In a drone's camera mount this arm joins the roll bar to the tilt motor's cage. Datum is the tilt axis and the plane of the cage posts' ends. Three 6 mm posts with M3 threads end there, 29.5 mm from the axis, at 60°, 180° and 300° from the direction of the bar. The bar's end is 10 mm thick and 20 mm high; it is centred 99 mm from the axis and stops 6.5 mm from the datum plane, with two M3 threads 11 mm apart across the arm. The cradle's 24 mm boss turns through the arm, and its plate turns 10 mm from the datum plane. A 4 mm pin on that plate, 15.5 mm from the axis, must be stopped at -2° and 122°. A hard landing loads the arm with 41 N, 99 mm from the bar and 60 mm to one side. One an aircraft, 50 a year.

The arm is bent and twisted at once, and it must hold the tilt axis parallel to the bar. I mill it from 6061, 8 mm thick, which leaves 2 mm to the turning plate. Countersunk screws to the posts keep that gap free.

The bar's end sits in a rebate 1.5 mm deep and 10.1 mm wide. The rebate sets the angle and takes the bending in the arm's own plane, so the two screws only clamp and hold against the twist.

A 27 mm eye clears the boss by 1.5 mm all round. Beside it a curved track, 6.4 mm wide, lets the pin travel and stops it at both ends, so no separate stops are needed.

A pocket between eye and bar leaves a 3 mm floor and 3 mm walls. The twist of 41 N × 60 mm = 2.5 N m gives about 28 MPa there. Corners of 3.2 mm suit a 6 mm cutter.

The part in CadQuery (millimetres):

```python
"""Tilt arm."""

import math
import cadquery as cq

M3_CLEAR = 3.4
M3_SINK = 6.8
CORNER_R = 3.2  # milled inside corners
MOUNT_T = 3
SEAT_Z = 29
LINK_SEAT_D = 24
TILT_STOPS = (-32, 92)
STOP_PIN_R = 15.5
STOP_PIN_D = 4
ROLL_BASE = -133
CAGE_R = 29.5
CAGE_ANGLES = (60, 180, 300)
BAR_T = 10
BAR_H = 20
LINK_T = 8
REBATE = 1.5
REBATE_PLAY = 0.1
ARM_REACH = -ROLL_BASE - SEAT_Z - BAR_T / 2
BAR_SCREWS = (-5.5, 5.5)


def polar(r, angle):
    return r * math.cos(math.radians(angle)), r * math.sin(math.radians(angle))


CAGE_HOLES = [polar(CAGE_R, a) for a in CAGE_ANGLES]


def cage_plate(d, tail, thickness):
    """A disc with an ear for each post of the tilt motor's cage."""
    plate = cq.Workplane("XY").circle(d / 2).extrude(thickness)
    for a in CAGE_ANGLES:
        ear = cq.Workplane("XY").pushPoints([polar(CAGE_R / 2, a)]).slot2D(CAGE_R + 10, 10, a).extrude(thickness)
        plate = plate.union(ear)
    arm = (
        cq.Workplane("XY")
        .box(tail, BAR_H, thickness, centered=(False, True, False))
        .edges("|Z and >X")
        .fillet(1)
    )
    # the inside corners all lie on the disc's rim
    return (
        plate.union(arm)
        .edges("|Z")
        .filter(lambda e: abs(math.hypot(e.Center().x, e.Center().y) - d / 2) < 0.01)
        .fillet(CORNER_R)
    )


short = math.degrees((CORNER_R - STOP_PIN_D / 2) / STOP_PIN_R)

# the eye, with a track for the stop pin
start, end = 90 - TILT_STOPS[1] + short, 90 - TILT_STOPS[0] - short
middle = (start + end) / 2
inner, outer = STOP_PIN_R - CORNER_R, STOP_PIN_R + CORNER_R
eye = cq.Workplane("XY").circle(LINK_SEAT_D / 2 + 1.5).extrude(LINK_T)
track = (
    cq.Workplane("XY")
    .moveTo(*polar(inner, start))
    .threePointArc(polar(inner, middle), polar(inner, end))
    .tangentArcPoint(polar(outer, end), relative=False)
    .threePointArc(polar(outer, middle), polar(outer, start))
    .tangentArcPoint(polar(inner, start), relative=False)
    .close()
    .extrude(LINK_T)
)

pocket = (
    cq.Workplane("XY", origin=(53, 0, MOUNT_T))
    .slot2D(60, BAR_H - 6)
    .extrude(LINK_T - MOUNT_T)
)
rebate = cq.Workplane("XY", origin=(ARM_REACH, 0, LINK_T - REBATE)).box(
    BAR_T + REBATE_PLAY, 2 * BAR_H, REBATE, centered=(True, True, False)
)

result = (
    cage_plate(44, ARM_REACH + 8, LINK_T)
    .cut(eye)
    .cut(track)
    .cut(pocket)
    # seats for ISO 10642 M3 heads
    .faces(">Z")
    .workplane(origin=(0, 0, 0))
    .pushPoints(CAGE_HOLES)
    .cskHole(M3_CLEAR, M3_SINK, 90)
    .faces(">Z")
    .workplane(origin=(0, 0, 0))
    .pushPoints([(ARM_REACH, y) for y in BAR_SCREWS])
    .hole(M3_CLEAR)
    .cut(rebate)
)
```
